A bench press for argon gloveboxes needs the floor and both side walls of its cabinet, 300 a year; electrolyte drips on them and is wiped off with alcohol. From the middle of the floor's upper face, x to the right and y to the rear, four 14 mm square posts at x ±106, y ±63.5 carry the 230 x 145 mm press at height 148, with M3 threads facing the side walls at heights 19 and 131 and M4 threads below for feet, and each wall takes two M5 handle studs at y ±34.5, height 119, sharing 88 N. Four M3 board pillars stand at x -76 and 16, y -26 and 36, and a motor with a 68 x 44 mm plate, long axis 110 degrees from x, must leave downward at x 53.6, y 19.5, where a cover has holes 83 mm apart on that axis.

Floor and walls are one U of 2 mm DC01 steel, laser-cut and bent, which needs no tooling of its own at 300 a year. Blue powder coating protects it from drips and wiping.

The walls lie against the posts' outer faces and end 147.6 mm above the floor. That is 0.4 short of the press, so the press stands on the posts alone and a bent edge cannot make it rock.

The motor leaves through a round-ended opening of 74 x 48 mm, turned to match its plate, with 3 mm free at each end and 2 at each side. The cover's two M3 threads are cut straight into the floor: 2 mm gives four turns, enough for a cover that carries nothing.

Each handle stud takes 88 / 2 = 44 N in a 5.5 mm hole. The foot holes lie close to the bends, so they are drilled after bending, which would otherwise pull them out of shape.

CAD program (build123d, mm):

```python
"""Cabinet shell. z = 0 is the floor's underside, 2 mm below the brief's datum; PANEL_SCREW_ZS and HANDLE_Z count from the bench, FOOT_H below it."""

import math
from build123d import *

CLEARANCE = {2: 2.4, 3: 3.4, 4: 4.5, 5: 5.5, 6: 6.6, 8: 9}
WIDTH, DEPTH = 230, 145
FOOT_H = 12
CABINET_H, SHEET, SHELL_BEND, SEAM = 150, 2, 1, 0.4
SHELL_H = CABINET_H - SEAM  # the base plate stands on the posts alone
POST = 14
POST_X, POST_Y = WIDTH / 2 - SHEET - POST / 2, DEPTH / 2 - SHEET - POST / 2
CORNERS = [(sx * POST_X, sy * POST_Y) for sy in (-1, 1) for sx in (-1, 1)]
PANEL_SCREW_ZS, PANEL_HOLE = (33, 145), 3.6
HANDLE_SPAN = 69
HANDLE_Z = 133
MODULE = 1.5
WHEEL_TEETH = 58
PINION_TEETH = 18
GEAR_CENTRES, MOTOR_ANGLE = MODULE * (WHEEL_TEETH + PINION_TEETH) / 2, 20  # from the floor's middle to the motor's axis; degrees from x
MOTOR_X, MOTOR_Y = GEAR_CENTRES * math.cos(math.radians(MOTOR_ANGLE)), GEAR_CENTRES * math.sin(math.radians(MOTOR_ANGLE))
MOTOR_EAR_R = 28
HATCH = (74, 48)
HATCH_SCREW_R = 41.5
BOARD_L = 100
BOARD_W = 70
BOARD_X = -30
BOARD_Y = 5
BOARD_HOLE_IN = 4
BOARD_HOLES = [(sx * (BOARD_L / 2 - BOARD_HOLE_IN), sy * (BOARD_W / 2 - BOARD_HOLE_IN)) for sy in (-1, 1) for sx in (-1, 1)]


def ring_of(pcd, start=0):
    """Four places on a bolt circle."""
    return [(pcd / 2 * math.cos(math.radians(start + 90 * k)), pcd / 2 * math.sin(math.radians(start + 90 * k))) for k in range(4)]


MOTOR_PLATE_SCREWS, HATCH_SCREWS = ([(MOTOR_X + x, MOTOR_Y + y) for x, y in ring_of(2 * r, MOTOR_ANGLE)[1::2]] for r in (MOTOR_EAR_R, HATCH_SCREW_R))

with BuildPart() as shell:
    with BuildSketch(Plane.XZ) as section:
        Rectangle(WIDTH, SHELL_H, align=(Align.CENTER, Align.MIN))
        with Locations((0, SHEET)):
            Rectangle(WIDTH - 2 * SHEET, CABINET_H, align=(Align.CENTER, Align.MIN), mode=Mode.SUBTRACT)
        fillet(section.vertices().group_by(Axis.Y)[1], SHELL_BEND)
        fillet(section.vertices().group_by(Axis.Y)[0], SHELL_BEND + SHEET)
    extrude(amount=DEPTH / 2, both=True)
    with BuildSketch(Plane.YZ):
        with Locations(*[(s * POST_Y, z - FOOT_H) for s in (-1, 1) for z in PANEL_SCREW_ZS]):
            Circle(PANEL_HOLE / 2)
        with Locations(*[(s * HANDLE_SPAN / 2, HANDLE_Z - FOOT_H) for s in (-1, 1)]):
            Circle(CLEARANCE[5] / 2)
    extrude(amount=WIDTH, both=True, mode=Mode.SUBTRACT)
    with Locations(*CORNERS):
        Hole(CLEARANCE[4] / 2, SHEET)
    with Locations((BOARD_X, BOARD_Y)), Locations(*BOARD_HOLES):
        Hole(CLEARANCE[3] / 2, SHEET)
    with BuildSketch():
        with Locations((MOTOR_X, MOTOR_Y)):
            SlotOverall(*HATCH, rotation=90 + MOTOR_ANGLE)
        with Locations(*HATCH_SCREWS):
            Circle(3 / 2)
    extrude(amount=SHEET, mode=Mode.SUBTRACT)

result = shell.part
```
